The closed end of a hydraulic cylinder has to be sealed and joined to the eye that takes its pin. This part does both. Distances are along the cylinder from the pin's axis.

- Eye: a ring 72 mm in outside diameter and 113 mm long, lying across the cylinder.
- Barrel: 70 mm bore, 85 mm outside. Its end is at 50 mm, bevelled on the outside from 74 mm diameter at the end to full size at 53 mm.
- The piston comes to rest against this part at 56 mm.
- An oil port in the barrel, 8 mm wide and centred at 71 mm, must stay open.
- Oil pressure up to 350 bar in the barrel; a pull of 65 kN between barrel and eye when the cylinder retracts.
- It must never leak.
- 150 a year.

Everything but the eye's seat is round, so the cap is turned from S355 bar, the weldable choice for a joint that must hold oil. The seat is a 72 mm saddle milled across the end.

A cap at the full 85 mm would overhang the 72 mm eye, with nothing behind its edges. So it tapers to about 60 mm where it meets the eye's flanks, which leaves a corner for the fillet weld.

At the barrel, a bevel from 74 mm mirrors the one on the tube, and together they form a vee 6 mm wide. The ring of weld between 74 and 85 mm is 1,374 mm², so the 65 kN pull gives 47 MPa. A 69.8 mm spigot centres the barrel and backs the root. It ends at 56 mm as the piston's stop, well short of the port.

The thinnest metal, under the saddle, is 20 mm. Taken as a clamped disc without help from the eye, it sees about 80 MPa at 350 bar.

CAD program (CadQuery, mm):

```python
"""Base cap."""

import cadquery as cq

FIT_UP = 0.2                            # the spigot's play in the barrel's bore, on the diameter
LEAD = 1
EYE_D = 72
BORE = 70
BARREL_D = 85
CAP_NECK, CAP_FROM, CAP_CONE, BARREL_FROM, CAP_TO = 56, 15, 44, 50, 56
VEE_ROOT_D, VEE_HALF = 74, 3            # the groove for the butt weld between cap and barrel


def turned(points):
    """A solid of revolution about z, from its half section as (diameter, z)."""
    return (
        cq.Workplane("XZ")
        .polyline([(d / 2, z) for d, z in points])
        .close()
        .revolve(360, (0, 0), (0, 1))
    )


def cap_section():
    return [(0, CAP_FROM), (CAP_NECK, CAP_FROM), (BARREL_D, CAP_CONE), (BARREL_D, BARREL_FROM - VEE_HALF), (VEE_ROOT_D, BARREL_FROM),
            (BORE - FIT_UP, BARREL_FROM), (BORE - FIT_UP, CAP_TO - LEAD), (BORE - FIT_UP - 2 * LEAD, CAP_TO), (0, CAP_TO)]


eye = cq.Workplane("YZ").circle(EYE_D / 2).extrude(BARREL_D, both=True)

result = turned(cap_section()).cut(eye)
```
